To raise the hook of a toy crane, a child turns this wheel with a finger or two.

- Datum: the winch axle, in the middle of an 8 mm layer.
- Axle: 9.4 mm, with four corner keyways whose flanks lie 2.3 mm from the axis. Its head, 12.2 x 1.4 mm, lies flush in the outer face.
- A cord drum, 28 mm across, lies against the inner face. The cord's knot, 3.2 mm thick, stands 2.7 mm out of the drum toward the wheel, 10.1 mm from the axis.
- Turning takes about 19 N mm: 14 for the winch's brake and 5 for the load.
- The nearest block leaves a radius of 28 mm.
- In other models it serves as a gear: module 1.6, pressure angle 20°, and two of them mesh on axles 32 mm apart.
- Small hands, dry rooms, 50,000 a year.

Centres of 32 mm and module 1.6 fix 20 teeth. The tips then lie at a radius of 17.5 mm, inside the room given, and a finger there needs only 19 / 17.5 = 1.1 N.

Toward both faces the teeth are bevelled, and lose 2.6 mm of their height. This leaves no sharp corners for fingers, and gives the wheel the same form from both sides. The teeth are thinned for 0.3 mm of backlash, so they run in loosely built models.

ABS is enough at this load. The mould parts halfway through the teeth. Between hub and rim the web is only 2 mm thick, which keeps the section even. It also leaves a hollow 3 mm deep on each side, and the one toward the drum takes the cord's knot.

The keyed bore has a counterbore of 12.6 x 1.4 mm on each side for the axle's head. The gate lies in a pocket 0.4 mm deep in the seat on the drum's side, so its mark touches nothing.

The part in CadQuery (millimetres):

```python
"""Winch wheel. A gear with teeth bevelled on both sides, here the winch's hand wheel."""

from math import acos, cos, degrees, pi, radians, sin, tan
import cadquery as cq

PLATE = 8
DRAFT = 0.6
LEAD = 0.3  # lead-in of bores and shafts
AXLE_KEY = 2.3  # from the axis to the flanks of the four keyways
HEAD_H = 1.4
TIGHT_BORE = 9.38
KEY_PLAY = 0.04
SEAT_D = 12.6  # counterbore for a head or bead
PRESSURE_ANGLE = 20
MODULE = 1.6
BACKLASH = 0.3
WINCH_TEETH = 20
WHEEL_HUB_D, WHEEL_DISH_D, WHEEL_WEB, WHEEL_BEVEL = 14.8, 24.4, 2, 2.6
GATE_POCKET = (2, 0.4)
WHEEL_GATE_R = 5.2


def polar(r, angle):
    return r * cos(radians(angle)), r * sin(radians(angle))


def turned(*profile):
    """A solid of revolution about z, from (radius, z) corners."""
    return cq.Workplane("XZ").polyline(profile).close().revolve(360, (0, 0, 0), (0, 1, 0))


def rod(d, z0, z1, lean=DRAFT):
    """Diameter d at z0, narrowing toward z1; it widens if lean is negative."""
    height = abs(z1 - z0)
    end_r = d / 2 - height * tan(radians(lean))
    return cq.Workplane(obj=cq.Solid.makeCone(d / 2, end_r, height, cq.Vector(0, 0, z0), cq.Vector(0, 0, z1 - z0)))


def keyed_bore(z0, z1):
    """A round bore less four square keyways on its diagonals."""
    d, key = TIGHT_BORE, AXLE_KEY + KEY_PLAY
    plane = cq.Workplane("XY", origin=(0, 0, z0))
    keys = plane.rarray(2 * key + d, 2 * key + d, 2, 2).rect(d, d).extrude(z1 - z0)
    return cq.Workplane("XY", origin=(0, 0, z0)).circle(d / 2).extrude(z1 - z0).cut(keys)


def mouth(d, z, way, size=LEAD):
    """The lead-in of a bore that runs from z up (way 1) or down (way -1)."""
    return cq.Workplane(obj=cq.Solid.makeCone(d / 2 + size, d / 2 - size, 2 * size, cq.Vector(0, 0, z), cq.Vector(0, 0, way)))


def add_seats(body, bore, z0, z1, depth=HEAD_H, lead=LEAD):
    """Counterbores for a head or a bead at both ends of a bore, each with a lead-in."""
    for z, way in ((z0, 1), (z1, -1)):
        body = body.cut(rod(SEAT_D, z, z + way * depth))
        body = body.cut(mouth(bore, z + way * depth, way, lead))
    return body


def half_tooth(r, module, teeth, shift, backlash, pressure=PRESSURE_ANGLE):
    """Half the angle that an involute tooth takes at radius r, in degrees."""
    alpha, pitch_r = radians(pressure), module * teeth / 2
    there = acos(min(1, pitch_r * cos(alpha) / r))
    thick = module * (pi / 2 + 2 * shift * tan(alpha)) - backlash / 2
    return degrees(thick / (2 * pitch_r) + tan(alpha) - alpha - tan(there) + there)


def tooth_section(z, *stations):
    """One tooth across its axis at z, through three (radius, half thickness) stations."""
    inner, middle, outer = stations
    return (
        cq.Workplane("XY", origin=(0, 0, z))
        .moveTo(inner[0], -inner[1])
        .threePointArc((middle[0], -middle[1]), (outer[0], -outer[1]))
        .lineTo(*outer)
        .threePointArc(middle, inner)
        .close()
        .val()
    )


def full_tooth(teeth, thinner=0, shorter=0):
    pitch_r = MODULE * teeth / 2
    radii = (pitch_r - 1.7 * MODULE, pitch_r, pitch_r + 0.95 * MODULE)
    return [(r - shorter * k / 2, r * radians(half_tooth(r, MODULE, teeth, 0, BACKLASH)) - thinner) for k, r in enumerate(radii)]


half, root_r = PLATE / 2, MODULE * (WINCH_TEETH - 2.5) / 2

steps = [(half - 0.3, 0.35, 2.6), (half - WHEEL_BEVEL, 0.04, 0.04)]
levels = [(-z, t, s) for z, t, s in steps] + [(0, 0, 0)] + steps[::-1]
sections = [tooth_section(z, *full_tooth(WINCH_TEETH, thinner, shorter)) for z, thinner, shorter in levels]
tooth = cq.Workplane(obj=cq.Solid.makeLoft(sections, True))

side = [(0, half), (WHEEL_HUB_D / 2, half), (WHEEL_HUB_D / 2 + 0.1, WHEEL_WEB / 2), (WHEEL_DISH_D / 2 - 0.2, WHEEL_WEB / 2), (WHEEL_DISH_D / 2, half), (root_r - 0.2, half)]
part = turned(*side, (root_r, 0), *[(r, -z) for r, z in side[::-1]])
for i in range(WINCH_TEETH):
    part = part.union(tooth.rotate((0, 0, 0), (0, 0, 1), i * 360 / WINCH_TEETH))
part = part.cut(keyed_bore(-half, half))
part = add_seats(part, TIGHT_BORE, -half, half)
# over a key, on the drum's side
gate = rod(GATE_POCKET[0], 0, -GATE_POCKET[1], 30)
part = part.cut(gate.translate((*polar(WHEEL_GATE_R, 45), half - HEAD_H)))

result = part
```
